200 a year, for a small generator that is belt-driven from a mower's engine.

The driving pulley measures 100 mm outside and turns at 3,000 rpm. The generator needs at least 4,500 rpm to give its 1.5 kW. The belt is a cogged A section, 13 x 8 mm.

Heights are from the belt's mid-plane. The generator's shaft points down, is 17 mm thick, and has a 5 x 5 key 16 mm long. Its shoulder is 10 mm above the plane and its end 9 mm below. An M8 screw with a 23 mm washer holds your part on.

The surrounding cover leaves room for 90 mm across. It is damp in there, with some grass dust.

The belt's pitch line runs about 3.3 mm below the rims, so both pulleys work at 6.5 mm less than their outside diameters. For 4,500 rpm this one may measure at most 68 mm outside: 3,000 × 93.5 / 4,500 + 6.5 = 68.8. I take 65 mm: 3,000 × 93.5 / 58.5 = 4,795 rpm.

It is turned from free-cutting steel bar, as the groove means much metal to remove and the load is small: at an efficiency of about 75% the generator takes 2,000 W to give 1,500 W, and at that speed this is 4.0 N m. That puts 470 N on the key, about 21 MPa. A broach cuts the keyway, and zinc protects it.

A belt that bends this tightly bulges at its base, which steepens its sides, so the groove's flanks stand at only 34° to each other. It is 13 mm wide at the rim and 12 mm deep, which leaves air under the 8 mm belt. Below the groove there is still nearly 10 mm of steel over the keyway. The width of 20 mm is 1 mm more than the shaft's seat, so the washer clamps the pulley and not the shaft's end.

The part in OpenSCAD (millimetres):

```openscad
// Generator pulley.

$fn = 96;

KEY = [5, 5, 3];  // 17 mm shaft: DIN 6885 width, height, depth in the shaft
BELT_W = 13;
GROOVE_DEPTH = 12;
GROOVE_HALF = 17;
PULLEY_W = 20;
GENERATOR_PULLEY_D = 65;
GENERATOR_SHAFT_D = 17;
eps = 0.01;

d = GENERATOR_PULLEY_D;
bore = GENERATOR_SHAFT_D;
low = -PULLEY_W / 2;
high = PULLEY_W / 2;
keyway_top = bore / 2 + KEY[1] - KEY[2] + 0.3;

module keyway() {
    translate([0, -KEY[0] / 2, low - eps])
        cube([keyway_top, KEY[0], high - low + 2 * eps]);
}

// The corners of a V-grooved rim, from -z to +z.
function sheave_rim(d, width = PULLEY_W) =
    let (
        groove_floor = BELT_W / 2 - GROOVE_DEPTH * tan(GROOVE_HALF),
        half = [
            [d / 2 - 0.5, width / 2],
            [d / 2, width / 2 - 0.5],
            [d / 2, BELT_W / 2],
            [d / 2 - GROOVE_DEPTH, groove_floor]
        ]
    )
    concat(
        [for (p = half) [p[0], -p[1]]],
        [for (i = [3:-1:0]) half[i]]
    );

difference() {
    rotate_extrude()
        polygon(concat(
            [[bore / 2, low + 0.5], [bore / 2 + 0.5, low]],
            sheave_rim(d),
            [[bore / 2 + 0.5, high], [bore / 2, high - 0.5]]
        ));
    keyway();
}
```
